Between a pump's round valve head and the horizontal drum that houses its drive, a visible gap must be closed, 4,000 times a year. Taking the head's flat top, 50.6 mm across, as zero, the drum has a radius of 30 mm about a crosswise axis 31.5 mm up, and an opening in its underside reaches 25.5 mm to front and rear; the drive's frame stands inside on a 38 mm base at 1.4 mm. Two 12.1 mm pistons pass at 9 mm to left and right, each above a 12 x 1.5 mm O-ring that pushes up from below and must be held down at zero, and four 5 mm spacers, 9 mm sideways and 11.5 mm to front and rear, carry the whole clamping force. Splashes are wiped off with ethanol.

The spacers take the clamping force, so this part only has to cover the gap and hold down two O-rings. Moulded PP is enough and bears the splashes.

It is a shallow cup, 51 mm across at the bottom. Its floor is 1.4 mm thick and just fills the space under the frame's base, which backs it against the O-rings. The piston holes are 12.7 mm: that clears each piston by 0.3 mm all round, yet the floor still reaches 0.4 mm inside the crest of the O-ring. At 13.5 mm the hole's edge would lie on that crest and the ring could push through. The spacers get 5.2 mm holes.

The wall is cut to the drum's 30 mm radius. It rises to about 17 mm at front and rear, where it covers the drum's opening, and runs out to almost nothing at the sides, where the drum comes down to the floor. It flares by 3°, which also frees it from the core.

The part in FreeCAD (millimetres):

```python
"""Neck."""

import math

import FreeCAD as App
import Part
from FreeCAD import Vector

WALL = 2
DRAFT = 0.6
PLAY = 0.2
JACKET_Z = (6.8, 49)
NECK_D = 51
NECK_FLOOR = 1.4
PUMP_X = 9
SIDES = (-1, 1)
PUMPS = [(k * PUMP_X, 0) for k in SIDES]
ANCHOR_Y = 11.5
SPACER_D = 5
PUMP_SCREWS = [(k * PUMP_X, j * ANCHOR_Y) for k in SIDES for j in SIDES]
PISTON_HOLE = 12.7
AXIS_Z = 80.5
DRUM_R = 30


def lean(height):
    """How far a drafted wall moves in over its height."""
    return abs(height) * math.tan(math.radians(DRAFT))


def round_(d, z0, z1, draft):
    """A boss or hole, d across at z0; draft 1 narrows it toward z1, -1 widens it."""
    return Part.makeCone(d / 2, d / 2 - draft * lean(z1 - z0), z1 - z0, Vector(0, 0, z0))


neck = round_(NECK_D, 0, 20, -5)
neck = neck.cut(round_(NECK_D - 2 * WALL, NECK_FLOOR, 20, -5))
drum = Part.makeCylinder(DRUM_R, 2 * NECK_D, Vector(-NECK_D, 0, AXIS_Z - JACKET_Z[1]), Vector(1, 0, 0))
neck = neck.cut(drum)
for x, y in PUMPS:
    neck = neck.cut(Part.makeCylinder(PISTON_HOLE / 2, 22, Vector(x, y, -1)))
for x, y in PUMP_SCREWS:
    neck = neck.cut(Part.makeCylinder((SPACER_D + PLAY) / 2, 22, Vector(x, y, -1)))

result = neck.removeSplitter()
Part.show(result)
```
